- Seals a moulded cover on the rim of a robot's cast forearm, in a cleanroom under slight suction.
- Datum: the elbow axis; x runs to the shaft axis, 275 mm away.
- The rim is flat and 3.9 mm wide. Its outer edge has radii of 56.3 mm round the elbow and 48.3 mm round the shaft, joined by straight tangents.
- Four screw posts, 8.6 mm across, interrupt it at (-24, ±46.7) and (237, ±45.5). They stand 1.4 mm above the rim, and the cover is screwed down hard on them.
- The cover's side wall hangs 1.7 mm outside the rim.
- The cover comes off for service and goes back on the same seal.
- 3,000 a year.

The posts leave a gap of 1.4 mm, so I use foam 2 mm thick, squeezed by 30 %. The posts and not the fitter's hand decide that.

It is one closed ring, which can't be laid wrongly and leaves no joints. A steel-rule die cuts it in a stroke. The strip is 5 mm wide, 0.7 mm over the rim's outer edge and 0.4 mm over its inner one, so it still covers the rim if it lies a little off. It stays clear of the cover's wall.

At each post the ring needs a way past. It swings round the inside as a web 2.5 mm wide, and the cut-out is open to the outside, so the foam slips round the post from within. The four posts also hold the ring in place while the cover goes on.

Beside the posts the web has no rim under it. There the seal rests on the cover's contact with the post, and on the foam's cut edges against the post's two sides. The cut-out is as wide as the post, 8.6 mm, so these edges only touch it and don't press. Each post is therefore a weak spot, over its top and down both sides. The cut-out must become 1 mm narrower than the post, 7.6 mm, so that the foam is stretched round it and each edge presses by 0.5 mm. The way over the top remains a weak spot.

The part in FreeCAD (millimetres):

```python
"""Top cover gasket."""

import math
import FreeCAD as App
import Part
from FreeCAD import Vector

ARM2 = 275


def polar(r, degrees, centre=(0, 0)):
    return centre[0] + r * math.cos(math.radians(degrees)), centre[1] + r * math.sin(math.radians(degrees))


def both_sides(*places):
    return [(x, side * y) for x, y in places for side in (1, -1)]


GASKET_T = 2
QUILL = (ARM2, 0)
FRAME_OUTLINE = [(0, 0, 57), (*QUILL, 49)]
POST_D = 8.6
COVER_SCREWS = both_sides((-24, 46.7), (237, 45.5))
COVER_GASKET_W = 5
GASKET_WEB = 2.5


def hull(circles, inset=0):
    """The face inside a taut band round circles (x, y, r), given counter-clockwise."""
    circles = [(x, y, r - inset) for x, y, r in circles]
    ways = [math.degrees(math.atan2(b[1] - a[1], b[0] - a[0]) - math.acos((a[2] - b[2]) / math.dist(a[:2], b[:2]))) for a, b in zip(circles, circles[1:] + circles[:1])]
    edges = []
    for k, (x, y, r) in enumerate(circles):
        after, turn = circles[(k + 1) % len(circles)], (ways[k] - ways[k - 1]) % 360
        edges.append(Part.Arc(*[Vector(*polar(r, ways[k - 1] + f * turn, (x, y)), 0) for f in (0, 0.5, 1)]).toShape())
        edges.append(Part.LineSegment(Vector(*polar(r, ways[k], (x, y)), 0), Vector(*polar(after[2], ways[k], after), 0)).toShape())
    return Part.Face(Part.Wire(edges))


def top_gasket():
    """It lies on the frame's rim, and passes inside the four posts, which it hugs."""
    up = Vector(0, 0, GASKET_T)
    opening = hull(FRAME_OUTLINE, inset=COVER_GASKET_W).extrude(up)
    slots = []
    for x, y in COVER_SCREWS:
        outward = math.degrees(math.atan2(y, min(x, 0)))
        # the cylinder's seam is turned outward, clear of the opening
        web = Part.makeCylinder(POST_D / 2 + GASKET_WEB, GASKET_T)
        web.Placement = App.Placement(Vector(x, y, 0), App.Rotation(Vector(0, 0, 1), outward))
        opening = opening.cut(web)
        slots.append(hull([(x, y, POST_D / 2), (*polar(POST_D, outward, (x, y)), POST_D / 2)]).extrude(up))
    gasket = hull(FRAME_OUTLINE).extrude(up).cut(opening)
    for slot in slots:
        gasket = gasket.cut(slot)
    return gasket.removeSplitter()


result = top_gasket()
Part.show(result)
```
